- The endless seal, about 875 mm long, between a vacuum slit valve's gate and its body.
- Positions with the gate shut, from the slot's middle; y rearward, z up.
- Gate metal that carries it: a front shoulder at z −24.3, y −11 to −3.5, with round ends about x ±198; and a rim over the blade, 9 mm wide about y 3.75, top at z 18.7, flanks at 65°.
- Body seats run parallel, 2.3 mm off that metal. The front ledge ends at y −4.5.
- The gate comes straight up. At the lowest air pressure the drive gives 2.0 kN.
- Without air the gate sinks 0.12 mm; a hot body takes another 0.09 mm.
- 1.2 bar either way, 1e-8 mbar, process gas, some plasma, 120 °C, no grease.
- 400 a year; a simple tool may be bought.

The line bends in two planes, and so would the retaining groove of a loose O-ring. The seal is therefore a ridge of FKM, compression moulded straight onto the gate. No groove holds it there, so the metal first gets a bonding agent for FKM. FKM stands the 120 °C and the vacuum.

The ridge is 3 mm high, so the 2.3 mm gap squeezes it 0.7 mm, or 23%. After sinking and heat take 0.21 mm, 0.49 mm is left, or 16%.

It narrows from a 2.4 mm foot to a crest of 0.3 mm radius, which keeps the first contact narrow and the force low. I estimate 1.8 N/mm × 875 mm = 1.6 kN, within the drive's 2.0 kN; this needs a test. The 20° sides also let the mould draw along the stroke, even on the steep flanks.

The front run lies at y −6.75, so its foot stays 1 mm inside the ledge's edge. On the 65° flanks the ridge touches 0.7 / cos 65° = 1.7 mm early and shears or slides 1.5 mm, which I accept.

CAD program (FreeCAD, mm):

```python
"""Gate seal."""

import math

import FreeCAD as App
import Part
from FreeCAD import Vector

RUN_X, RUN_R = 198, 5.25  # half the front run's straight length, and the radius at its ends
POCKET_W = 24
SEAT_W = 16.5
SEAT_Y = (POCKET_W - SEAT_W) / 2
LEDGE_Z, ARCH_Z, ARCH_X, ARCH_ANGLE, ARCH_R, FOOT_R = -22, 21, 174, 65, 12, 5  # seat under and over the slot
BEAD, BEAD_W, BEAD_R, BEAD_FLANK = 3, 2.4, 0.3, 20  # the seal is a ridge of 60 Shore A: height, width, crest, flank angle
SEAT_GAP = 2.3  # 1600 N squeeze the ridge by 23%; without air 19% are left, and 16% in a hot body
SHOULDER_Z = LEDGE_Z - SEAT_GAP


def arch_corners(gap):
    """Corners (x, z, radius) of the seat's arch from left to right, or of a line that lies gap under it."""
    top = ARCH_X - gap * math.tan(math.radians(ARCH_ANGLE / 2))
    foot = top + (ARCH_Z - LEDGE_Z) / math.tan(math.radians(ARCH_ANGLE))
    right = [(top, ARCH_Z - gap, ARCH_R - gap), (foot, LEDGE_Z - gap, FOOT_R + gap)]
    return [(-x, z, r) for x, z, r in reversed(right)] + right


def rounded_line(corners, y):
    points = [Vector(x, y, z) for x, z, r in corners]
    edges = []
    start = points[0]
    for i in range(1, len(points) - 1):
        corner, radius = points[i], corners[i][2]
        back = (points[i - 1] - corner).normalize()
        ahead = (points[i + 1] - corner).normalize()
        half = back.getAngle(ahead) / 2
        inward = (back + ahead).normalize()
        arc_start = corner + back * (radius / math.tan(half))
        arc_mid = corner + inward * (radius / math.sin(half) - radius)
        arc_end = corner + ahead * (radius / math.tan(half))
        edges.append(Part.makeLine(start, arc_start))
        edges.append(Part.Arc(arc_start, arc_mid, arc_end).toShape())
        start = arc_end
    edges.append(Part.makeLine(start, points[-1]))
    return Part.Wire(edges)


arch = rounded_line([(-RUN_X, SHOULDER_Z, 0), *arch_corners(SEAT_GAP), (RUN_X, SHOULDER_Z, 0)], SEAT_Y)

mid_y = SEAT_Y - RUN_R
front_y = mid_y - RUN_R
left_front = Vector(-RUN_X, front_y, SHOULDER_Z)
right_front = Vector(RUN_X, front_y, SHOULDER_Z)
shoulder = Part.Wire([
    Part.Arc(Vector(-RUN_X, SEAT_Y, SHOULDER_Z), Vector(-RUN_X - RUN_R, mid_y, SHOULDER_Z), left_front).toShape(),
    Part.makeLine(left_front, right_front),
    Part.Arc(right_front, Vector(RUN_X + RUN_R, mid_y, SHOULDER_Z), Vector(RUN_X, SEAT_Y, SHOULDER_Z)).toShape(),
])

flank = math.radians(BEAD_FLANK)
apex = BEAD - BEAD_R + BEAD_R / math.sin(flank)
side_w = BEAD_W / 2
side_h = apex - side_w / math.tan(flank)
crest_w = BEAD_R * math.cos(flank)
crest_h = BEAD - BEAD_R + BEAD_R * math.sin(flank)
outline = [
    Vector(-RUN_X, SEAT_Y + y, SHOULDER_Z + z)
    for y, z in [
        (crest_w, crest_h),
        (side_w, side_h),
        (side_w, 0),
        (-side_w, 0),
        (-side_w, side_h),
        (-crest_w, crest_h),
    ]
]
crest = Part.Arc(outline[-1], Vector(-RUN_X, SEAT_Y, SHOULDER_Z + BEAD), outline[0]).toShape()
ridge = Part.Wire(Part.makePolygon(outline).Edges + [crest])

arch_seal = arch.makePipeShell([ridge], True, False)
shoulder_seal = shoulder.makePipeShell([ridge], True, False)
seal = arch_seal.fuse(shoulder_seal).removeSplitter()

result = seal
Part.show(result)
```
